Four motors of a palm-sized quadcopter hang under this piece, which ties the whole craft together. Datum: its centre, x to the side, y rearward, in mm.
- Motors at (±33.2, ±33.2), each pushing up with 1.4 N. Each has four M2 holes on a 9 circle, turned 5 degrees from the axes, and a 3 diameter shaft clip that spins at the centre of its face.
- Motor screws are M2 x 4, from above. The coils begin 2.7 below the mounting face.
- M2 screws pass down at (±18.03, 0), (0, ±18.03) and (0, ±24.5) into the guard. Heads are 3.8 across.
- M2 screws pass up at (±12.4, ±21.3) into the camera deck's rubber mounts.
- A four-wire harness passes up at (13.5, 15.2).
- Propellers of 56 diameter draw their air past it from above.
- It must survive wall bumps and stay light.
- The shop does not work carbon fibre. Yearly need: 3,000.

Stiffness for little mass, without carbon fibre, points to 7075-T6 aluminium. The motor screws settle the thickness: at 2 mm they keep 2 mm of thread and end 0.7 mm short of the coils. A 3 mm plate would leave only 1 mm of thread.

The arms are narrow, about 4.6 mm, to leave the propellers their air. With the motor 14 mm out, full thrust bends them to 1.4 x 14 / (4.6 x 2²/6) = 6.4 MPa, so nearly all their strength is left for bumps. A 2.6 mm brace down each side joins the front and rear motor pads.

One thickness and plain through holes let it be drilled and routed from sheet in one set-up, then tumbled and anodised black. Inside corners have radii of 2 mm or more for the cutter. Each shaft clip turns in a 4 mm hole. The harness has a 6 mm port, repeated in all four quarters, and a square window opens the middle.

CAD program (FreeCAD, mm):

```python
"""Main plate."""

import FreeCAD as App
import Part
from FreeCAD import Vector
import math

MOTOR_XY = 33.2  # 94 mm motor diagonal
PLATE_T = 2
STACK = 25.5  # standard M2 square of flight boards and video transmitters
STACK_R = STACK / math.sqrt(2)
M2_CLEAR = 2.2
POST_Y = 24.5
BOLT_R, BOLT_TURN, PAD_R, CLIP_HOLE = 4.5, 5, 2.5, 4  # motor face: 4 x M2 on a 9 mm circle, round a hole for the shaft's clip
BODY_X, BODY_Y, BRACE_IN, BRACE_OUT = 20.3, 27.2, 35, 37.6
ARM_EDGE = [(13.5, BODY_Y, 4), (21.4, 22.2, 2), (26.2, 28, 5), (26.2, 33.7, PAD_R)]
BRACE_ROOT = (BRACE_OUT, 29.6, 5)
SIDE_WINDOW = [(BODY_X, 13.8, 4), (BRACE_IN, 31, 2.6)]
PORT_XY, PORT_D = (13.5, 15.2), 6
VENT, VENT_R = 14, 3
DAMPER_XY = (12.4, 21.3)


def four(x, y):
    """Front left, front right, rear right, rear left, as seen from in front of the craft."""
    return [(-x, -y), (x, -y), (x, y), (-x, y)]


def polar(x, y, radius, angle):
    """The point at a radius and an angle in degrees round (x, y)."""
    a = math.radians(angle)
    return (x + radius * math.cos(a), y + radius * math.sin(a))


MOTORS = [(x, y, math.copysign(BOLT_TURN, x * y)) for x, y in four(MOTOR_XY, MOTOR_XY)]
BOARD_POSTS = [(STACK_R, 0), (0, STACK_R), (-STACK_R, 0), (0, -STACK_R)]
PLATE_POSTS = [(0, -POST_Y), (0, POST_Y)]


def plate_holes():
    bolts = [polar(x, y, BOLT_R, turn + q) for x, y, turn in MOTORS for q in (0, 90, 180, 270)]
    return {M2_CLEAR: bolts + BOARD_POSTS + PLATE_POSTS + four(*DAMPER_XY),
            CLIP_HOLE: four(MOTOR_XY, MOTOR_XY), PORT_D: four(*PORT_XY)}


tips = [polar(MOTOR_XY, MOTOR_XY, BOLT_R + PAD_R * math.sqrt(2), BOLT_TURN + q) for q in (90, 0)]
edge = [*ARM_EDGE, *[(x, y, PAD_R) for x, y in tips], BRACE_ROOT]

# one quarter of the plate, its corners rounded, then mirrored to the whole
outline = [
    (0, 0), (0, BODY_Y), *[c[:2] for c in edge], (BRACE_OUT, 0),
    (BRACE_IN, 0), *[c[:2] for c in reversed(SIDE_WINDOW)], (BODY_X, 0),
]
wire = Part.makePolygon([Vector(x, y, 0) for x, y in outline + outline[:1]])
plate = Part.Face(wire).extrude(Vector(0, 0, PLATE_T))
for x, y, radius in edge + SIDE_WINDOW:
    middle = Vector(x, y, PLATE_T / 2)
    corner = min(plate.Edges, key=lambda e: e.CenterOfMass.distanceToPoint(middle))
    plate = plate.makeFillet(radius, [corner])
for normal in (Vector(1, 0, 0), Vector(0, 1, 0)):
    plate = plate.fuse(plate.mirror(Vector(0, 0, 0), normal)).removeSplitter()

vent = Part.makeBox(VENT, VENT, PLATE_T, Vector(-VENT / 2, -VENT / 2, 0))
vent = vent.makeFillet(VENT_R, [e for e in vent.Edges if e.BoundBox.ZLength > PLATE_T / 2])
vent = vent.rotated(Vector(0, 0, 0), Vector(0, 0, 1), 45)
plate = plate.cut(vent)

for diameter, places in plate_holes().items():
    plate = plate.cut([Part.makeCylinder(diameter / 2, PLATE_T, Vector(x, y, 0)) for x, y in places])

result = plate
Part.show(result)
```
